- Pins on a turning wheel lift this lever and let it drop, and so swing a clock's hammer.
- It is fast on the hammer's steel arbor, 3.03 mm across over a 2 mm length. That arbor's axis is the datum.
- The pin wheel's axis is 12.4 mm away. Eight steel pins, 1 mm thick, stand on a 4.5 mm radius and project 3 mm from the wheel's face. The arbor's seat lies from 0.9 to 2.9 mm off that face.
- The wheel's own arbor is 2.45 mm thick there, and must not be touched.
- Swing about 10 degrees. After each drop the lever has to be clear for the next pin.
- The wheel can push with 5.6 N mm at most.
- 180 blows a day, lightly oiled. 300 pieces a year.

The lever must catch a pin, release it cleanly and fall in before the next. It reaches 9 mm from its axis and is set to rest 10 degrees off the line between the axes. Its tip then stands 3.9 mm from the wheel's axis, inside the pins' circle and 2.7 mm clear of the wheel's arbor. Ten degrees further on it is 5.0 mm away, where the pin lets go.

The working face lies on a radius and ends in a sharp corner, which gives a definite drop. Behind it the nose is only about 1 mm deep, to go into the 2.4 mm gap between neighbouring pins.

I mill the profile on the end of a C360 brass block and saw it off, 2 mm thick to fill the seat and lie fully on the pins. The 3 mm hole presses onto the arbor, with at least 1.1 mm of brass round it. A pin pushes square to the working face. As it slides out to the corner, the arm of that push about the wheel's axis shrinks from 4.2 to 2.7 mm, so the push can reach 5.6 / 2.7 = 2.1 N. Five millimetres out, where the lever is 2 mm deep, that makes about 6 MPa.

The part in FreeCAD (millimetres):

```python
"""Hammer tail. The pins press on the face along +x."""

import FreeCAD as App
import Part
from FreeCAD import Vector

TAIL_T = 2
HAMMER_TAIL = 9

# corners: (x, y), or (x, y, radius)
corners = [
    (-2.6, -2.6, 2.5),
    (2.6, -2.6, 6),
    (HAMMER_TAIL - 0.4, -1),
    (HAMMER_TAIL, 0),
    (3.4, 0, 1),
    (1.6, 2.6, 2),
    (-2.6, 2.6, 2.5),
]
hole = 3
thick = TAIL_T

points = [Vector(c[0], c[1], 0) for c in corners]
outline = Part.makePolygon(points + points[:1])
part = Part.Face(outline).extrude(Vector(0, 0, thick))

for x, y, radius in [c for c in corners if len(c) > 2]:
    middle = Vector(x, y, thick / 2)
    edge = min(part.Edges, key=lambda e: e.CenterOfMass.distanceToPoint(middle))
    part = part.makeFillet(radius, [edge])

result = part.cut(Part.makeCylinder(hole / 2, thick))
Part.show(result)
```
